Behind a trolley's rear member, 60 mm high with a T-slot at mid-height, this housing joins the machine's cables to those of a control cabinet. Seven machine plugs, four of size 16 and three of size 12, and five cabinet plugs, four of size 16 and one of size 20, must go in from above, level with the member's top. Their sockets reach 14 mm inside. It also holds a circuit board of 148 × 34 mm on six standoffs. A separate lid closes the rear and both ends, and must come off with no wire attached. People walk behind the trolley, so stay within 100 mm of the member. A snagged cable may pull with 100 N. Indoors, 20 a year.

If the lid is to carry no wires, sockets and board must all sit on one piece. A channel of 2 mm 5052 does this with two bends: a back 80 mm high and 222 mm wide, with flanges 71 mm deep above and below. Every hole is cut by laser while the sheet is flat.

The top flange has the machine's seven sockets in a front row, 28 mm apart, and the cabinet's five in a second row 30 mm behind. Motor and brake sockets face their partners, which keeps the inner wires short. The board stands on the back, below the sockets.

Two M6 spacers go through the back into the T-slot, and their free ends take the lid's screws. A 100 N pull at the rear row makes 5.8 N m, or about 190 N over their 30 mm lever. The channel is anodised black.

The model, in CadQuery:

```python
"""Connector box."""

import cadquery as cq

CLEARANCE = {3: 3.4, 4: 4.5, 5: 5.5, 6: 6.6, 10: 11}
PROFILE_H = 60
SHEET_T = 2
BOX_X, BOX_W, BOX_H, BOX_D = -35, 222, 80, 72
LOOM_Y, SOCKET_Y, PILLAR_Z, PILLAR_X = 28, 58, -PROFILE_H / 2, [-88, 58]  # the pillars stand clear of the cables
LOOM_X = {
    "Z brake": -130,
    "Z motor": -102,
    "Y sensors": -74,
    "Y motor": -46,
    "Z sensors": -18,
    "X sensors": 10,
    "X motor": 38,
}
SOCKET_X = {"sensors": 8} | {name: x for name, x in LOOM_X.items() if "sensors" not in name}
BOARD_X = -14
BOARD_Z = -56
STANDOFF_D = 4.2

GX16 = 16.3
GX12 = 12.3
GX20 = 20.3

BEND_R = 1.5 * SHEET_T  # at the middle of the sheet
LEFT = BOX_X - BOX_W / 2
DEPTH = BOX_D - 1

gx16_points = [(x, y) for name, x in LOOM_X.items() if "sensors" not in name for y in (LOOM_Y, SOCKET_Y)]
gx12_points = [(x, LOOM_Y) for name, x in LOOM_X.items() if "sensors" in name]

inside = (
    cq.Workplane("XY", origin=(LEFT, SHEET_T, SHEET_T - BOX_H))
    .box(BOX_W, DEPTH - SHEET_T, BOX_H - 2 * SHEET_T, centered=False)
    .edges("|X and <Y")
    .fillet(BEND_R - SHEET_T / 2)
)

channel = (
    cq.Workplane("XY", origin=(LEFT, 0, -BOX_H))
    .box(BOX_W, DEPTH, BOX_H, centered=False)
    .edges("|X and <Y")
    .fillet(BEND_R + SHEET_T / 2)
    .cut(inside)
)

result = (
    channel
    # pillars and board standoffs
    .copyWorkplane(cq.Workplane("XZ", origin=(0, SHEET_T, 0)))
    .pushPoints([(x, PILLAR_Z) for x in PILLAR_X])
    .circle(CLEARANCE[6] / 2)
    .cutBlind(SHEET_T)
    .copyWorkplane(cq.Workplane("XZ", origin=(BOARD_X, SHEET_T, BOARD_Z)))
    .rarray(69, 24, 3, 2)
    .circle(STANDOFF_D / 2)
    .cutBlind(SHEET_T)
    # outlets and sockets
    .copyWorkplane(cq.Workplane("XY"))
    .pushPoints(gx16_points)
    .circle(GX16 / 2)
    .cutBlind(-SHEET_T)
    .copyWorkplane(cq.Workplane("XY"))
    .pushPoints(gx12_points)
    .circle(GX12 / 2)
    .cutBlind(-SHEET_T)
    .copyWorkplane(cq.Workplane("XY"))
    .pushPoints([(SOCKET_X["sensors"], SOCKET_Y)])
    .circle(GX20 / 2)
    .cutBlind(-SHEET_T)
)
```
